This part closes the underside of a tilting table's housing, where the spindle's taper roller bearing runs in grease. The housing tips up to 135°, in coolant and chips.

Heights are counted from the hub's end face, which points down when the table is level.

- Hub: bore 142 mm with a 1.5 mm deep lead-in, end face 186 mm across.
- Spindle tail: 60 mm across, turning slowly by hand, ending 10 mm below the face.
- Spindle nut: 105 mm across, its lower end about 40 mm above the face.
- Grease must stay in and coolant out, both at the turning tail and at the hub.
- Fresh grease must go in from outside without taking anything apart.
- The cover comes off for yearly setting of the nut.
- We build 30 tables a year.

There are two joints to seal, one moving and one still. A standard 60 x 80 x 8 shaft seal runs on the tail, and an O-ring closes the hub.

The cover is turned from C45 and blackened. Its 180 mm flange is 10 mm thick, and an 8 mm spigot enters the hub with 0.06 mm of play, which keeps the seal centred on the tail. The spigot's groove leaves 2.4 mm for a 3 mm O-ring, a squeeze of 0.6 mm.

The seal sits in an 80 mm bore open to the inside, on a shoulder with a 62 mm hole. Grease pumped in pushes it against that shoulder instead of out of the cover. The hole clears the turning tail by 1 mm all round.

A tapped M6 hole for a grease nipple passes through the full 18 mm, 55 mm from the centre, between seal and O-ring. Four countersunk M6 screws on a 161 mm circle hold the cover, outside the O-ring, so their holes need no sealing.

The part in FreeCAD (millimetres):

```python
"""Bottom cover. Z points up when the table is level, and the hub's end face lies at z = -84 (BOTTOM)."""

import FreeCAD as App
import Part
from FreeCAD import Vector

RUN = 0.06
PITCH = {4: 0.7, 6: 1, 8: 1.25, 10: 1.5, 12: 1.75, 16: 2}
CLEAR = {6: (6.6, 11), 8: (9, 15), 10: (11, 18)}  # hole and counterbore for a cap screw
TAIL_D = 60
BOTTOM = -84
COVER_T = 10
ROOM_D = 142
COVER_D = 180
AXIS = Vector(0, 0, 1)
FLIP = App.Placement(Vector(), App.Rotation(Vector(1, 0, 0), 180))


def circle(d, count, z, start=0, way=App.Placement()):
    spot = App.Placement(Vector(d / 2, 0, z), App.Rotation())
    return [App.Placement(Vector(), App.Rotation(AXIS, start + 360 * k / count)) * spot * way for k in range(count)]


def tapped(size, length, **more):
    pitch = more.get("pitch", PITCH[size])
    return dict(d=round(size - pitch + 0.01, 1), depth=length + 3 * pitch, tap=size, tap_depth=length) | more


COVER_SCREWS = circle(161, 4, BOTTOM - COVER_T, 45, FLIP)
SPINDLE_NIPPLE = App.Placement(Vector(55, 0, BOTTOM - COVER_T), App.Rotation()) * FLIP
NIPPLE_HOLE = tapped(6, 9, depth=36, counterbore=[10, 1])
COVER_HOLES = [(COVER_SCREWS, dict(d=CLEAR[6][0], depth=COVER_T, countersink=13.44)), ([SPINDLE_NIPPLE], NIPPLE_HOLE)]
TAIL_END = BOTTOM - COVER_T
SEAL_D, SEAL_Z, SPIGOT_TOP = 80, BOTTOM - 0.5, BOTTOM + 8
BOTTOM_COVER = [(TAIL_D + 2, TAIL_END, 0.5), (COVER_D, TAIL_END, 1), (COVER_D, BOTTOM, 0.5), (ROOM_D - RUN, BOTTOM), (ROOM_D - RUN, SPIGOT_TOP, 0.5),
                (SEAL_D, SPIGOT_TOP, 0.5), (SEAL_D, SEAL_Z), (TAIL_D + 2, SEAL_Z)]
O_GROOVE = ROOM_D - 4.8, BOTTOM + 2, BOTTOM + 6  # diameter, from, to


def corners(outline):
    """A half section as points in the XZ plane, with its chamfers."""
    plain, points = [Vector(p[0] / 2, 0, p[1]) for p in outline], []
    for k, (p, (_, _, *size)) in enumerate(zip(plain, outline)):
        sides = plain[k - 1], plain[(k + 1) % len(plain)]
        points += [p + (q - p).normalize() * size[0] for q in sides] if size else [p]
    return points


def revolved(outline):
    points = corners(outline)
    half = Part.Face(Part.makePolygon(points + points[:1]))
    return half.revolve(Vector(), AXIS, 360)


def groove(d, start, end):
    return revolved([(d, start), (d + 20, start), (d + 20, end), (d, end)])


def hole(d, depth, tap=0, tap_depth=0, counterbore=(), countersink=0):
    steps = [(d, depth)]
    if tap:
        steps.append((tap, tap_depth))
    if counterbore:
        steps.append(counterbore)
    drilled = [Part.makeCylinder(size / 2, deep + 1, Vector(0, 0, -deep)) for size, deep in steps]
    if countersink:
        drilled.append(Part.makeCone(0, countersink / 2, countersink / 2, Vector(0, 0, -countersink / 2)))
    return drilled[0].multiFuse(drilled[1:])


def holes(table):
    return [shape.transformed(place.toMatrix()) for places, size in table for shape in [hole(**size)] for place in places]


cover = revolved(BOTTOM_COVER)
cover = cover.cut(groove(*O_GROOVE))
for drilled in holes(COVER_HOLES):
    cover = cover.cut(drilled)

result = cover.removeSplitter()
Part.show(result)
```
